The cylinder of an air gripper is open at the base and needs a lid that also leads air. Sizes in mm from the centre of the base, z up; 500 a year.

- Housing pocket: 70 × 63, 6.5 deep, with M5 threads at (±26.75, ±25.5).
- Bore above it: oval, 62 × 48, corners R22. Pressure up to 8 bar. A 1.5 mm O-ring is to seal it.
- The piston's 22 mm hub lands on the lid at z 6.5. Its plate then stands at z 10.5.
- Two 3 mm air passages come down to the lid at (±30, -18), each with its ring in the housing. Air from the left one must reach the space under the piston without a hole in the bore's wall.
- The robot's plate lies flat against z 0. Some plates supply air at those same two places, through M3 ports that are otherwise plugged.

At 8 bar the lid is pushed down with 2,560 × 0.8 = 2,050 N, or 512 N on each of four M5 screws. It is milled from 6061-T6 plate in three set-ups, from above, from below and from the left end for the duct, and anodised.

The plate fills the pocket's 6.5 depth. Four notches, 3.3 deep and open to the edges, sink the button heads below the base.

A spigot follows the oval with 0.1 of clearance. It is 3.5 high, so the piston's plate stops 0.5 above it. Its groove leaves 1.2 for the 1.5 ring, a squeeze of 20%.

The air duct is drilled 2.5 wide from the left end, 4.1 above the base. It crosses the left passage and ends under a 3 mm hole inside the spigot, at x -11. An M3 plug shuts its mouth. The metal over that plug is 0.9 thick, the thinnest pressure wall. Two M3 ports go straight through below the passages.

CAD program (CadQuery, mm):

```python
"""Bottom cover."""

from math import radians, tan
import cadquery as cq

EDGE = 0.3  # broken edges and hole mouths
DRILL_POINT = 118
CLEAR = {2: 2.4, 3: 3.4, 5: 5.5, 6: 6.6}  # clearance holes by thread
PITCH = {2: 0.4, 3: 0.5, 5: 0.8, 6: 1}
BODY_W = 63
BORE_L, BORE_W, BORE_R = 62, 48, 22  # the area of a round bore of 57
PORT_X = 30
AIR_D = 3
AIR_Y = -18
DUCT_Z, INLET_X, DUCT_THREAD = 4.1, -11, 4.6  # the opening air runs through the bottom cover, so no hole breaks the bore's wall
BASE_L, BASE_T, BASE_GAP = 70, 6.5, 0.15
BASE_SCREW_X, BASE_SCREW_Y = 26.75, 25.5
NOTCH_W, NOTCH_DEPTH = 10.5, 3.3
SPIGOT_H, SPIGOT_WALL, SPIGOT_GAP = 3.5, 4, 0.1
BASE_GROOVE_Z = 0.7
BASE_GROOVE_W = 2
BASE_GROOVE_DEPTH = 1.2
DUCT_D, DUCT_L = 3 - PITCH[3], BASE_L / 2 - BASE_GAP + INLET_X
DUCT_MOUTH = (BASE_GAP - BASE_L / 2, AIR_Y, DUCT_Z)
CORNERS = ((1, 1), (-1, 1), (-1, -1), (1, -1))
BASE_SCREWS = [(sx * BASE_SCREW_X, sy * BASE_SCREW_Y) for sx, sy in CORNERS]
AIR_WAYS = [(-PORT_X, AIR_Y), (PORT_X, AIR_Y)]
DOWN = (0, 0, -1)


def hole(place, way, *steps):
    """A hole that runs from place along way (square to y) in (diameter, depth) steps, with a drill's point."""
    outline, top = [(0, 0)], 0
    for d, depth in steps:
        outline += [(top, d / 2), (depth, d / 2)]
        top = depth
    outline.append((top + steps[-1][0] / 2 / tan(radians(DRILL_POINT / 2)), 0))
    section = cq.Workplane(cq.Plane(place, way, (0, 1, 0))).polyline(outline).close()
    return section.revolve(360, (0, 0, 0), (1, 0, 0))


def oval(inset, z, height):
    """A block with the outline of the bore, so much further in."""
    return (
        cq.Workplane(origin=(0, 0, z))
        .rect(BORE_L - 2 * inset, BORE_W - 2 * inset)
        .extrude(height)
        .edges("|Z")
        .fillet(BORE_R - inset)
    )


base = (
    cq.Workplane()
    .box(BASE_L - 2 * BASE_GAP, BODY_W, BASE_T, centered=(True, True, False))
    .edges("|Z")
    .chamfer(EDGE)
    .faces("<Z or >Z")
    .edges()
    .chamfer(EDGE)
)

groove_z = BASE_T + BASE_GROOVE_Z
groove = oval(0, groove_z, BASE_GROOVE_W).cut(oval(BASE_GROOVE_DEPTH, groove_z, BASE_GROOVE_W))
spigot = (
    oval(SPIGOT_GAP, BASE_T, SPIGOT_H)
    .faces(">Z")
    .edges()
    .chamfer(EDGE)
    .cut(oval(SPIGOT_WALL, BASE_T, SPIGOT_H))
    .cut(groove)
)

notches = (
    cq.Workplane()
    .pushPoints([(x, BODY_W / 2 * (1 if y > 0 else -1)) for x, y in BASE_SCREWS])
    .slot2D(BODY_W - 2 * BASE_SCREW_Y + NOTCH_W, NOTCH_W, 90)
    .extrude(NOTCH_DEPTH)
)
screw_holes = cq.Workplane().pushPoints(BASE_SCREWS).circle(CLEAR[5] / 2).extrude(BASE_T)
ports = cq.Workplane().pushPoints(AIR_WAYS).circle(3 / 2).extrude(BASE_T)  # M3 ports for feeding air through the base

# Duct from the left passage, under the spigot and up into the cylinder; an M3 plug shuts its mouth
duct = hole(DUCT_MOUTH, (1, 0, 0), (3, DUCT_THREAD), (DUCT_D, DUCT_L))
inlet = hole((INLET_X, AIR_Y, BASE_T), DOWN, (AIR_D, BASE_T - DUCT_Z + DUCT_D / 4))

result = base.union(spigot).cut(notches).cut(screw_holes).cut(ports).cut(duct).cut(inlet)
```
